A viewing slit runs round a mobile robot. At each end of the body, a dark wall must close the slit's back and carry a light band.

- Datum: the outer face of the central end plate, its middle, and height above the floor. x is to the right, seen from above with this end forward.
- The plate has M4 threads at x = ±45, height 185.
- The slit is open from 187 to 232 mm.
- The light band is 310 x 40 mm, centred at height 210. Its 14 x 7.5 mm plug passes back at x = 130.
- A scanner's axis is at x = -224, 11 mm forward. Its head has a radius of 45 mm, and a plug crosses above height 238. From height 230 up its body is wider: towards the middle, it has a radius of 51 mm about x = -221.
- Hide the right-hand frame post. Its outer face is at x = 220, from 43 to 73 mm behind the datum. The left-hand post mirrors it, with its inner face at x = -190.
- Dry rooms; 1,000 a year.

One strip of 1.5 mm S235 does the whole job, laser-cut, folded once near each end and painted black. It carries only itself, about 0.33 kg, and the lights.

It runs from 179 to 235 mm in height, so it overlaps the slit by 8 mm below and 3 mm above and still passes under the scanner's plug. The flat middle backs the light band over its full length. Two 4.5 mm holes take the M4 screws, and an 18 x 10 mm slot lets the band's plug through.

At the left, the strip starts to turn back at x = -160. Its face then stays 58 mm from the scanner's axis, 13 mm clear of the head. The top 5 mm stand beside the scanner's wider body and clear it by 4.5 mm. The strip ends 4.5 mm short of the left-hand post. At the right it folds square and runs 68 mm back, 3 mm outside the frame post, and hides all but the last 5 mm of it.

The part in CadQuery (millimetres):

```python
"""End panel. The black wall of the slit; it turns in behind the scanner, and round the other corner.

The brief's datum face is at y = 368 here, and y points forward; x and the height z are the brief's own."""

import math
import cadquery as cq

ROOM = 3  # between the strip and the right-hand frame post
BAND_MID_Z = 210
END_BAND = 310
PAD_X = 205
PAD_Y = 310
FRAME_TUBE = (30, 2, 3)
FRAME_END = PAD_Y + FRAME_TUBE[0] / 2
THIN = 1.5
TUB_Y = 368
PANEL_Z = (179, 235)
PANEL_HOLES = [(-45, 185), (45, 185)]

x, y = PAD_X + FRAME_TUBE[0] / 2 + ROOM, TUB_Y
mid_z = sum(PANEL_Z) / 2

# The inner side of the folded sheet, and the outer side one thickness away
start, bend = (-x + 36, FRAME_END + 2), (-END_BAND / 2 - 5, y)
lean = math.atan2(bend[1] - start[1], bend[0] - start[0])
inner = [start, bend, (x, y), (x, PAD_Y - 10)]
outer = [
    (start[0] - THIN * math.sin(lean), start[1] + THIN * math.cos(lean)),
    (bend[0] - THIN * math.tan(lean / 2), y + THIN),
    (x + THIN, y + THIN),
    (x + THIN, PAD_Y - 10),
]


def folds(side):
    """The two upright fold edges on one side of the sheet."""
    first, second = [cq.selectors.NearestToPointSelector((*p, mid_z)) for p in side[1:3]]
    return first + second


panel = (
    cq.Workplane("XY", origin=(0, 0, PANEL_Z[0]))
    .polyline(inner + outer[::-1])
    .close()
    .extrude(PANEL_Z[1] - PANEL_Z[0])
    .edges(folds(inner))
    .fillet(THIN)
    .edges(folds(outer))
    .fillet(2 * THIN)
)

holes = cq.Workplane("XZ", origin=(0, y, 0)).pushPoints(PANEL_HOLES).circle(4.5 / 2).extrude(-THIN)
window = (
    cq.Workplane("XZ", origin=(END_BAND / 2 - 25, y, BAND_MID_Z))
    .rect(18, 10)
    .extrude(-THIN)
    .edges("|Y")
    .fillet(2)
)

result = panel.cut(holes).cut(window)
```
